Lamps hang below an underwater vehicle's deck at the bow, and each needs a holder. Datum: the lamp's axis, which runs fore and aft.

- Lamp body 66 across, weight 0.6 kg.
- The deck's underside is 117 above the axis. The deck is 12 thick, with two countersunk holes for M5 × 20 screws from above, 16 apart athwartships.
- The lamp must slide in from the front, and be changed without taking the holder off the deck.
- Load: the lamp's weight doubled for a jerk on the crane, 12 N.
- Salt water, -5 to 45 °C.
- 20 a year.

12 N decides nothing here; reach and screw room do. I mill ring and stem as one piece from a 20 mm thick block of 6061, so there is no joint to work loose, and anodise it.

The ring is 78 outside and 66.06 inside, a 6 mm wall that can spring. It is slit 2 mm wide at the bottom between two lugs. One M5 across them closes the ring, and it can be reached from beside the lamp with the holder still on the deck.

The stem is 28 wide and ends 117 above the axis. Two blind M5 threads in its end, 16 apart, have 3.5 mm of metal outside them, and at 11.5 deep they take the 8 mm of screw that comes through the deck. Fillets of 6.5 blend stem and lugs into the ring. On a plain lug, the one beside the pinch screw would run under its 8.5 head and lift the head's edge by 0.2 mm, so the screw would pull askew. That clearance hole therefore has a spot face 10 across, cut 0.5 into the lug.

CAD program (FreeCAD, mm):

```python
"""Long clamp. The lamp's axis is z, and x points up to the deck."""

import FreeCAD as App
import Part
from FreeCAD import Vector
from math import hypot

POD_D = 66
CLAMP_D = 78
RING_T = 20
STEM_W = 28
STEM_HOLES = 8
LONG_STEM = 117
RING_LUG = (53, 10)
COARSE = {3: 0.5, 4: 0.7, 5: 0.8, 6: 1, 8: 1.25, 10: 1.5}
CLEAR = {3: 3.4, 4: 4.5, 5: 5.5, 6: 6.6, 8: 9, 10: 11}
X = Vector(1, 0, 0)
Y = Vector(0, 1, 0)


def clear(at, along, m, depth, seat):
    """Clearance hole right through, for a screw of size m."""
    return [
        Part.makeCylinder(CLEAR[m] / 2, depth, at, along),
        Part.makeCylinder(seat[0] / 2, seat[1], at, along),
    ]


def tapped(at, along, m, depth, through=False):
    """A blind thread's core hole runs three pitches deeper."""
    tools = [Part.makeCylinder(m / 2, depth, at, along)]
    if not through:
        pitch = COARSE[m]
        tools.append(Part.makeCylinder((m - pitch) / 2, depth + 3 * pitch, at, along))
    return tools


def stem_holes(stem):
    return [tool for s in (-1, 1) for tool in tapped(Vector(stem, s * STEM_HOLES, 0), -X, 5, 11.5)]


# The spot face under the pinch screw's head starts 1 outside the lug, to cut the fillet away, and goes 0.5 into it.
RING_EYE = clear(Vector(8 - RING_LUG[0], RING_LUG[1] + 1, 0), -Y, 5, RING_LUG[1] + 1, seat=(10, 1.5))
RING_NUT = tapped(Vector(8 - RING_LUG[0], -RING_LUG[1], 0), Y, 5, RING_LUG[1], True)


def slit_ring(lug, half, slit, stem):
    """A clamp ring with a stem, and two pinch lugs that end at x = lug."""
    bottom = -RING_T / 2
    ring = Part.makeCylinder(CLAMP_D / 2, RING_T, Vector(0, 0, bottom))

    lugs = Part.makeBox(abs(lug), 2 * half, RING_T, Vector(lug, -half, bottom))
    corners = [e for e in lugs.Edges
               if abs(e.CenterOfMass.x - lug) < 0.01 and abs(e.CenterOfMass.z) < 0.01
               and abs(abs(e.CenterOfMass.y) - half) < 0.01]
    lugs = lugs.makeFillet(2, corners)

    start = POD_D / 2 + 1
    bar = Part.makeBox(stem - start, STEM_W, RING_T, Vector(start, -STEM_W / 2, bottom))
    body = ring.multiFuse([lugs, bar]).removeSplitter()

    # The upright edges where the lugs and the stem meet the ring
    joints = [e for e in body.Edges
              if abs(e.CenterOfMass.z) < 0.01
              and abs(hypot(e.CenterOfMass.x, e.CenterOfMass.y) - CLAMP_D / 2) < 0.01]
    body = body.makeFillet(6.5, joints)

    # Half a turn puts the bore's seam in the slit
    bore = Part.makeCylinder(POD_D / 2 + 0.03, RING_T + 2, Vector(0, 0, bottom - 1))
    bore = bore.rotated(Vector(0, 0, 0), Vector(0, 0, 1), 180)
    length = abs(lug) + 10
    gap = Part.makeBox(length, slit, RING_T + 2, Vector(lug - length / 2, -slit / 2, bottom - 1))
    return body.cut(bore).cut(gap)


stem = LONG_STEM

part = slit_ring(-RING_LUG[0], RING_LUG[1], 2, stem)
for tool in stem_holes(stem) + RING_EYE + RING_NUT:
    part = part.cut(tool)

result = part
Part.show(result)
```
